In a transport oval, each 90° motor section (1.25 kg, 80 N peak thrust from each carriage) stands on one of these, 400 a year, which holds its housing's seat 27 mm above the base plate, closes the electronics bay, earths the housing through its screws and leads up to 120 W, mostly from the stator outside radius 138, into the plate. Heights are from the plate, angles from the section's middle, sizes in mm: the housing, inner radius 92, has a locating step 3 deep at radius 136.5 and M3 threads at radius 96.5, ±24.75°, and 132, 0° and ±36°; at radius 112 the plate has 4 mm dowels 12 high at ±12.75° and M5 screws entering 9.5 at ±18.4°. A card, 24 along the track and 1.6 thick, rises at radius 111.6, 33.75°, into an 8.4 x 28 socket hanging down to 18.5, two capacitors need 10 mm wells 9 deep at radius 112, ±9°, and carriages pass outside radius 120.5, up to 22 high.

Passing carriages leave room only for a narrow stem under a wide flange. The stem runs from radius 105 to 119 mm, 1.5 mm clear of the wheels. The 3 mm flange reaches from 92 to 136.3 mm and drops into the housing's step.

6061 is chosen for heat. Through about 2,000 mm² of stem, 120 W over 24 mm costs 120 x 0.024/(167 x 0.002) = 9 K. The flange costs more: from its rim 17.3 mm in to the stem, through about 600 mm², up to 120 x 0.0173/(167 x 0.0006) = 21 K. That makes about 30 K in the metal. The joints add to it, so the flange and the sole each get a film of heat-sink compound before they are screwed on. It is milled from plate and anodised, with the M5 threads and the M3 screws' seats masked, since they carry the earth to the housing.

The card's way, 8.6 x 29 mm, is walled all round, so it also closes the bay. It widens at the top to a 10.2 x 34 mm well for the socket, which leaves walls of about 1.5 mm.

One dowel hole is round, 4.03 mm. The other is a slot 0.8 mm longer, pointing at the first, so spacing errors cannot jam the two. The M5 threads are 11 mm deep. The M3 screws are countersunk, so that no heads hang over the carriages.

The model, in CadQuery:

```python
"""Curved foot.

The base plate's top, from which the brief takes its heights, is at z = 12. The section's middle lies along +x,
and places along the section are given as s, of which 240 span its 90 degrees.
"""

import math
import cadquery as cq

MODULE = 240
JOINT_GAP = 0.2
LEAD_IN = 0.4
METRIC = {2: (0.4, 2.4, 3.8, 2, 4.48), 2.5: (0.45, 2.9, 4.5, 2.5, 5.6), 3: (0.5, 3.4, 5.5, 3, 6.72),
          4: (0.7, 4.5, 7, 4, 8.96), 5: (0.8, 5.5, 8.5, 5, 11.2)}
RUN_OUT, REAM_RUN_OUT = 3, 0.6  # pitches drilled beyond a blind thread, millimetres beyond a reamer
Z_BASE = 12
R_FEED, FEED_OFFSET = 111.6, 22  # from the module's end
POCKET_CORNER = 4.2
R_IN = 92
Z_UNDER = 36
R_FLANGE, Z_FLANGE = 136.5, 39  # step that locates the foot
FOOT_SCREWS = ((96.5, -66), (96.5, 66), (132, -96), (132, 0), (132, 96))  # (r, s)
R_FOOT, FOOT_WIDTH = 112, 14
MODULE_SCREW_OFFSET, MODULE_THREAD, S_DOWEL = 52, 11, 34  # the screws from the module's ends
DOWEL_D = 4
DOWEL_DEPTH = 13
DOWEL_PLAY = 0.03
DOWEL_SLOT = 0.8
S_CAPACITOR, CAPACITOR_WELL_D, CAPACITOR_WELL_DEPTH = 24, 10, 9  # room for the bus capacitors
CARD_WAY, SOCKET_WELL, SOCKET_WELL_DEPTH = (8.6, 29), (10.2, 34), 9.5  # walled all round


def polar(r, angle):
    return r * math.cos(angle), r * math.sin(angle)


def spot(r, s):
    """A place in a module."""
    return polar(r, math.radians(90 * s / MODULE))


def spots(places):
    return [spot(r, s) for r, s in places]


def from_end(r, distance):
    """The s that lies so far from a module's end, measured along radius r."""
    return MODULE / 2 - distance * MODULE / (r * math.pi / 2)


FEED = (R_FEED, from_end(R_FOOT, FEED_OFFSET))
MODULE_SCREWS = [(R_FOOT, end * from_end(R_FOOT, MODULE_SCREW_OFFSET)) for end in (-1, 1)]
DOWELS = [(R_FOOT, -S_DOWEL), (R_FOOT, S_DOWEL)]
CAPACITORS = [(R_FOOT, -S_CAPACITOR), (R_FOOT, S_CAPACITOR)]


def level(z):
    return cq.Workplane("XY", origin=(0, 0, z))


def underside(z):
    """A workplane that faces down, with its y reversed."""
    return cq.Workplane(cq.Plane(origin=(0, 0, z), xDir=(1, 0, 0), normal=(0, 0, -1)))


def below(places):
    """The places as seen on an underside."""
    return [(x, -y) for x, y in spots(places)]


def band(z, r0, r1, height, trim=JOINT_GAP):
    """A module's section between two radii, set back from both of its ends by trim."""
    a0, a1 = (math.pi / 4 - math.asin(trim / r) for r in (r0, r1))
    return (
        level(z)
        .moveTo(*polar(r0, -a0))
        .threePointArc((r0, 0), polar(r0, a0))
        .lineTo(*polar(r1, a1))
        .threePointArc((r1, 0), polar(r1, -a1))
        .close()
        .extrude(height)
    )


def at_feed(z, size, height):
    """A rounded pocket at the feed, turned to face outward."""
    plan = cq.Sketch().rect(*size).vertices().fillet(POCKET_CORNER)
    return (
        cq.Workplane("XY", origin=(R_FEED, 0, z))
        .placeSketch(plan)
        .extrude(height)
        .rotate((0, 0, 0), (0, 0, 1), 90 * FEED[1] / MODULE)
    )


def base_edges(place, reach):
    """Selects the edges on the foot's base around a place."""
    x, y = spot(*place)
    return cq.selectors.BoxSelector(
        (x - reach, y - reach, Z_BASE - 0.1), (x + reach, y + reach, Z_BASE + 0.1), boundingbox=True
    )


part = band(Z_BASE, R_FOOT - FOOT_WIDTH / 2, R_FOOT + FOOT_WIDTH / 2, Z_UNDER - Z_BASE)
part = part.union(band(Z_UNDER, R_IN, R_FLANGE - JOINT_GAP, Z_FLANGE - Z_UNDER))

part = part.cut(at_feed(0, CARD_WAY, Z_FLANGE))
part = part.edges(base_edges(FEED, CARD_WAY[1] / 2 + 0.5)).chamfer(LEAD_IN)
part = part.cut(at_feed(Z_FLANGE - SOCKET_WELL_DEPTH, SOCKET_WELL, SOCKET_WELL_DEPTH))

part = (
    part.copyWorkplane(underside(Z_UNDER))
    .pushPoints(below(FOOT_SCREWS))
    .cskHole(METRIC[3][1], METRIC[3][4], 90, Z_FLANGE - Z_UNDER)
)

pitch = METRIC[5][0]
dowel_d = DOWEL_D + DOWEL_PLAY
part = (
    part.copyWorkplane(underside(Z_BASE))
    .pushPoints(below(MODULE_SCREWS))
    .hole(5, MODULE_THREAD)
    .pushPoints(below(MODULE_SCREWS))
    .hole(5 - pitch, MODULE_THREAD + RUN_OUT * pitch)
    .pushPoints(below(DOWELS[:1]))
    .cskHole(dowel_d, dowel_d + 2 * LEAD_IN, 90, DOWEL_DEPTH + REAM_RUN_OUT)
)

# Points at the other dowel.
dowel_slot = (
    level(Z_BASE)
    .pushPoints(spots(DOWELS[1:]))
    .slot2D(DOWEL_SLOT + dowel_d, dowel_d, 90)
    .extrude(DOWEL_DEPTH)
)
part = part.cut(dowel_slot)
part = part.edges(base_edges(DOWELS[1], DOWEL_D)).chamfer(LEAD_IN)

part = (
    part.copyWorkplane(level(Z_FLANGE))
    .pushPoints(spots(CAPACITORS))
    .cskHole(CAPACITOR_WELL_D, CAPACITOR_WELL_D + 2 * LEAD_IN, 90, CAPACITOR_WELL_DEPTH)
)

result = part
```
